- Isolates a model-aircraft servo from engine vibration at one of its four mounting screws.
- Sits in a tab 2.1 mm thick. Datum is the axis of the tab's hole, 4.6 mm across, which opens to the tab's end through a 2.7 mm slot. The end is 3.0 mm from the axis.
- At its nearest, below the tab, the case wall is 3.87 mm from the axis on the side away from the slot. Above the tab a rib's face is 4.4 mm away to one side.
- A metal sleeve, 2.9 mm across, must stay in the bore by itself. The screw clamps down until 4.9 mm is left for the rubber.
- Slid in by hand; oil and petrol mist.
- 120,000 a year.

Oil and petrol mist call for NBR, moulded in one piece.

A 4.6 mm neck with a 2.7 mm tail fills hole and slot, so the grommet cannot turn. Above and below the tab lies a 1.7 mm flange, which makes 5.5 mm in all. The screw squeezes this to 4.9 mm. The tab does not give, so the two flanges lose the whole 0.6 mm from their 3.4 mm, about 18%: enough to take up the play while the rubber stays soft.

The flanges use the room there is. They are 8.6 mm wide, 0.1 mm clear of the rib, and reach 3.8 mm towards the case wall and 2.9 mm towards the tab's end. The 2.7 mm bore grips the sleeve by 0.1 mm all round. The flanges' outer edges are rounded by 0.3 mm.

CAD program (build123d, mm):

```python
"""Grommet. Its neck points to -y, out of the tab's slot."""

from build123d import *

TAB_T = 2.1
MOUNT_D, MOUNT_GAP = 4.6, 2.7
EDGE_R = 0.3
GROMMET_W, GROMMET_IN, GROMMET_OUT, GROMMET_FLANGE, GROMMET_R = 8.6, 3.8, 2.9, 1.7, 1.2
GROMMET_BORE = 2.7


def level(z):
    return Plane.XY.offset(z)


with BuildPart() as grommet:
    with BuildSketch(Plane.XY, level(GROMMET_FLANGE + TAB_T)):
        with Locations((0, (GROMMET_IN - GROMMET_OUT) / 2)):
            RectangleRounded(GROMMET_W, GROMMET_IN + GROMMET_OUT, GROMMET_R)
    extrude(amount=GROMMET_FLANGE)
    with BuildSketch(level(GROMMET_FLANGE)):
        Circle(MOUNT_D / 2)
        Rectangle(MOUNT_GAP, GROMMET_OUT, align=(Align.CENTER, Align.MAX))
    extrude(amount=TAB_T)
    fillet([e for k in (0, -1) for e in grommet.faces().sort_by(Axis.Z)[k].edges()], EDGE_R)
    Hole(GROMMET_BORE / 2)

result = grommet.part
```
